We need the lower half of a window actuator's gearbox, 4,000 a year. It stands on an aluminium tube, inside a plastic shell, and holds grease.

x runs along the tube, y up from its middle, z out from its face.
- Output shaft (58, 7.3): flanged bush, 10 mm outside, z = 10.8 to 20.3, flange 15 x 1. It loads the case with up to 1,600 N, to be passed to a 16.5 mm bore behind the tube's 2 mm wall.
- Bearings, z = 11 to 16: 15 mm at (41.4, 1.5), 13 mm at (21.5, -9).
- Largest gear: 38.6 mm, on the 15 mm bearing's axis, z = 33 to 38.
- Lid joint z = 39: M4 at (58, -19), (17, 19), (4.5, -19); 3 mm dowels at (72.5, -20), (3.5, 20).
- M4 to the tube: from behind at (22, 7.5), (42, 7.5); right through at (70, -7.5).
- Shell: floor up to z = 3, collars round the three screws to the tube up to z = 8; room x = -6 to 76.2, 47.4 high at z = 33.

Three shafts must stay parallel under load, in a closed box with many bosses. Die-cast A380 gives that shape at this volume, and only fits, contact faces and holes are machined. Joint face, bearing seats and dowel holes are cut in one set-up, so their positions agree.

The box is 76 x 47 mm. The height comes from the 38.6 mm gear, which clears the wall by under 1 mm. The wall is 1.7 mm at the rim and thickens downward with the draft; the floor is 2.5 mm. Webs join the bearing bosses.

Three feet of 8.6 mm pass the shell and stand on the tube, so the screws clamp metal. Their ends are contact faces, so each foot is cast 0.3 mm longer, and all three are milled to length in one set-up, parallel to the joint face. As cast, an error of 0.1 mm on the middle foot, which stands only 6 mm from the line through the other two, could tilt the shafts by nearly 1 degree. A spigot machined to 16.46 mm reaches 5 mm below the tube's face, 3 mm of it in the bore behind the wall. There 1,600 N makes about 32 MPa, and the screws are spared that force. The round spigot can't stop the case turning, though: 1,800 N on the rack, at the pinion's 6 mm, leave 11 N·m to the feet. They hold it by friction, with about 150 N each; at a friction of 0.15 that takes 1 kN of clamping, and a tightened M4 gives over twice as much.

The screw pillars merge with the walls and are cored from below, to avoid thick lumps of metal.

CAD program (build123d, mm):

```python
"""Gear case."""

from math import radians, sqrt, tan
from build123d import *

RACK = 10
RACK_Y = -3
MODULE = 1
SHIFT = 0.3
DRAFT = 1
MOTOR_Y = 5
PINION_Z, OUTPUT_Z, MIDDLE_Z, WHEEL_Z = 12, 32, 63, 20
OUTPUT_MODULE = 0.8
FINE_MODULE = 0.6
WORM_MODULE = 1
WORM_D = 8
PINION_R, WHEEL_R = MODULE * PINION_Z / 2, WORM_MODULE * WHEEL_Z / 2
MIDDLE_Y, WHEEL_Y = 1.5, MOTOR_Y - WHEEL_R - WORM_D / 2
OUTPUT = (58, RACK_Y + RACK / 2 - MODULE + PINION_R + SHIFT * MODULE)
MIDDLE = (OUTPUT[0] - sqrt((OUTPUT_MODULE * (PINION_Z + OUTPUT_Z) / 2) ** 2 - (OUTPUT[1] - MIDDLE_Y) ** 2), MIDDLE_Y)
WHEEL = (MIDDLE[0] - sqrt((FINE_MODULE * (PINION_Z + MIDDLE_Z) / 2) ** 2 - (MIDDLE_Y - WHEEL_Y) ** 2), WHEEL_Y)
OUTPUT_GEAR_Z = 21.5
OUTPUT_HUB = (13, 1)
LEAD_IN = 0.3
SEAT_PLAY = 0.009
END_FLOAT = 0.4
BEARINGS = {"688": (8, 10.6, 16, 5), "696": (6, 8.9, 15, 5), "624": (4, 6.9, 13, 5)}  # ZZ, clearance C3: bore, inner ring, outside, width
OUTPUT_BUSH = (8, 10, 9.5, 15, 1)
CASE_X0, CASE_X1, CASE_H, CASE_R, CASE_WALL, CASE_Z, CASE_TOP = 0, 76, 47, 4, 1.7, 8, 10.5
SEAT_Z = 11
LID_Z = 39
FACE_STOCK = 0.3
CORE_DRAFT = 1.9
BACK_SCREWS, THROUGH_SCREW = [(22, 7.5), (42, 7.5)], (70, -7.5)  # two from behind the tube, one through the lid
CASE_SCREWS = [*BACK_SCREWS, THROUGH_SCREW]
LID_SCREWS = [(58, -19), (17, 19), (4.5, -19)]
DOWELS = [(72.5, -20), (3.5, 20)]
FOOT_D = 8.6
FOOT_THREAD_DEEP = 6.6
PILLAR_D = 8
DOWEL_D = 3
DOWEL_DEEP = 6.5
LID_THREAD_DEEP = 10.5
DOWEL_SEAT = DOWEL_D - 0.02
PILLAR_CORE, PINS_MEET = 15, 16.3  # how far the pillars are cored from below; where the through screw's two core pins meet
SPIGOT_D, SPIGOT_L = 16.5, 5
SEAT_STOCK, SEAT_LEDGE, SEAT_WALL = 0.25, 1.25, 2.1
BUSH_TOP = OUTPUT_GEAR_Z - OUTPUT_HUB[1] - END_FLOAT / 2
BUSH_SEAT, BUSH_END = BUSH_TOP - OUTPUT_BUSH[4], BUSH_TOP - OUTPUT_BUSH[2]
CASE_SEATS = [(MIDDLE, "696"), (WHEEL, "624")]


def level(z):
    return Plane.XY.offset(z)


def half_section(points):
    """What lies between an outline of (radius, z) and the axis."""
    with BuildSketch(Plane.XZ, mode=Mode.PRIVATE) as section:
        Polygon((0, points[0][1]), *points, (0, points[-1][1]), align=None)
    return section.sketch


def cast_boss(d, high, draft):
    """A round boss with its draft and a radius at its root."""
    with BuildPart(mode=Mode.PRIVATE) as boss:
        with BuildSketch(Plane.XZ) as section:
            Polygon((0, -1), (d / 2 + 0.9, -1), (d / 2 + 0.9, 0), (d / 2, 0), (d / 2 - high * tan(radians(draft)), high), (0, high), align=None)
            fillet(section.vertices().sort_by_distance((d / 2, 0))[0], 0.8)
        revolve(axis=Axis.Z)
    return boss.part


def cored_seat(size, mouth, way, extra=0):
    """Half section of a bearing's pocket as cast, with a relief under the inner ring; way is +1 if it goes up from the mouth."""
    _, _, outside, wide = BEARINGS[size]
    r, ledge, deep = outside / 2 - SEAT_STOCK, outside / 2 - SEAT_LEDGE, wide + extra
    steps = [(r, 0), (r - 0.4, deep - SEAT_STOCK), (ledge, deep - SEAT_STOCK), (ledge - 0.15, deep + 0.5)]
    return half_section([(x, mouth + way * z) for x, z in steps])


def bearing_seat(size, mouth, way, extra=0):
    """Half section of the same seat as bored, with its lead-in."""
    _, _, outside, wide = BEARINGS[size]
    r = (outside + SEAT_PLAY) / 2
    return half_section([(r + LEAD_IN, mouth), (r, mouth + way * LEAD_IN), (r, mouth + way * (wide + extra))])


def turned(section, at=(0, 0)):
    """A half section revolved about an upright axis."""
    with BuildPart(mode=Mode.PRIVATE) as solid:
        revolve(Pos(*at) * section, Axis((*at, 0), (0, 0, 1)))
    return solid.part


def gear_room():
    """The inside of the gear case; the pillars stand in its wall."""
    rim = LID_Z + FACE_STOCK
    with BuildPart(mode=Mode.PRIVATE) as room:
        with BuildSketch(level(rim)) as plan:
            with Locations(((CASE_X0 + CASE_X1) / 2, 0)):
                Rectangle(CASE_X1 - CASE_X0 - 2 * CASE_WALL, CASE_H - 2 * CASE_WALL)
            for d, places in ((PILLAR_D, [*LID_SCREWS, THROUGH_SCREW]), (2 * DOWEL_D, DOWELS)):
                for x, y in places:
                    out_x, out_y = (x > CASE_X1 - d) - (x < CASE_X0 + d), (y > CASE_H / 2 - d) - (y < d - CASE_H / 2)
                    with Locations((x + out_x * d / 2, y + out_y * d / 2)):
                        RectangleRounded(d + abs(out_x) * d, d + abs(out_y) * d, d / 2 - 0.2, mode=Mode.SUBTRACT)
            on_wall = plan.vertices().filter_by(lambda v: min(v.X - CASE_X0, CASE_X1 - v.X, CASE_H / 2 - abs(v.Y)) < CASE_WALL + 0.01)
            fillet(on_wall, 1.5)
        extrude(amount=CASE_TOP - rim, taper=CORE_DRAFT)
    return room.part


def gear_case_casting():
    rim, mouth = LID_Z + FACE_STOCK, SEAT_Z + BEARINGS["696"][3]
    with BuildPart(mode=Mode.PRIVATE) as case:
        with BuildSketch(level(rim)), Locations(((CASE_X0 + CASE_X1) / 2, 0)):
            RectangleRounded(CASE_X1 - CASE_X0, CASE_H, CASE_R)
        extrude(amount=CASE_Z - rim, taper=DRAFT)
        fillet(case.edges().group_by(Axis.Z)[0], 1)
        add(gear_room(), mode=Mode.SUBTRACT)
        for at, d, top in (*[(at, BEARINGS[size][2] + 2 * SEAT_WALL, mouth) for at, size in CASE_SEATS], (OUTPUT, OUTPUT_BUSH[3], BUSH_SEAT + FACE_STOCK)):
            boss = cast_boss(d, top - CASE_TOP, 2.5)
            with Locations((*at, CASE_TOP)):
                add(boss)
        for a, b in ((OUTPUT, MIDDLE), (MIDDLE, WHEEL)):  # webs between the bosses
            with BuildSketch(level(CASE_TOP)):
                SlotCenterPoint((Vector(a) + Vector(b)) / 2, b, 7)
            extrude(amount=4, taper=3)
        with BuildSketch(level(CASE_Z)), Locations(*CASE_SCREWS):
            Circle(FOOT_D / 2)
        extrude(amount=-CASE_Z - FACE_STOCK, taper=1.7)
        with BuildSketch(level(CASE_Z)), Locations(OUTPUT):
            Circle(SPIGOT_D / 2 + 0.6)
        extrude(amount=-CASE_Z - SPIGOT_L, taper=1.4)
        for at, size in CASE_SEATS:
            add(turned(cored_seat(size, mouth, -1), at), mode=Mode.SUBTRACT)
        for places, z, r, deep, draft in (  # cored holes
            ([OUTPUT], -SPIGOT_L, SPIGOT_D / 2 - 2, BUSH_END + SPIGOT_L, 2.5),
            ([OUTPUT], BUSH_SEAT + FACE_STOCK, OUTPUT_BUSH[1] / 2 - SEAT_STOCK, -OUTPUT_BUSH[2], 3.3),
            (LID_SCREWS, CASE_Z, 2.6, PILLAR_CORE, 2.5),
            (LID_SCREWS, rim, 1.55, -7, 3.6),
            (BACK_SCREWS, -FACE_STOCK, 1.6, 5, 4.3),
            ([THROUGH_SCREW], rim, 2.7, PINS_MEET - rim, 2),
            ([THROUGH_SCREW], -FACE_STOCK, 2.6, PINS_MEET + FACE_STOCK, 2.4),
        ):
            with BuildSketch(level(z)), Locations(*places):
                Circle(r)
            extrude(amount=deep, taper=draft, mode=Mode.SUBTRACT)
    return case.part


with BuildPart() as case:
    add(gear_case_casting())
    split(bisect_by=level(LID_Z), keep=Keep.BOTTOM)
    for at, size in CASE_SEATS:
        add(turned(bearing_seat(size, SEAT_Z + BEARINGS[size][3], -1), at), mode=Mode.SUBTRACT)
    with Locations((*OUTPUT, BUSH_TOP)):
        CounterBoreHole(OUTPUT_BUSH[1] / 2, OUTPUT_BUSH[3] / 2 + 0.5, OUTPUT_BUSH[4])
    with BuildSketch(level(CASE_Z)), Locations(OUTPUT):  # the spigot pilots in the bore behind the tube's wall
        Circle(SPIGOT_D / 2 + 1)
        Circle(SPIGOT_D / 2 - 0.02, mode=Mode.SUBTRACT)
    extrude(amount=-CASE_Z - SPIGOT_L, mode=Mode.SUBTRACT)
    with BuildSketch(), Locations(*CASE_SCREWS):  # the feet are faced where they stand on the tube
        Circle(FOOT_D / 2)
    extrude(amount=-2 * FACE_STOCK, mode=Mode.SUBTRACT)
    chamfer(case.edges().group_by(Axis.Z)[0].sort_by(SortBy.LENGTH)[-1], LEAD_IN)
    with Locations(THROUGH_SCREW):
        Hole(2.25)
    with Locations(*BACK_SCREWS):
        Hole(2, FOOT_THREAD_DEEP)
        Hole(1.65, FOOT_THREAD_DEEP + 1.2)
    with Locations(level(LID_Z)):
        with Locations(*LID_SCREWS):
            Hole(2, LID_THREAD_DEEP)
            Hole(1.65, LID_THREAD_DEEP + 2)
        with Locations(*DOWELS):
            Hole(DOWEL_SEAT / 2, DOWEL_DEEP)
            Hole(DOWEL_D / 2 - 0.1, DOWEL_DEEP + 1)

result = case.part
```
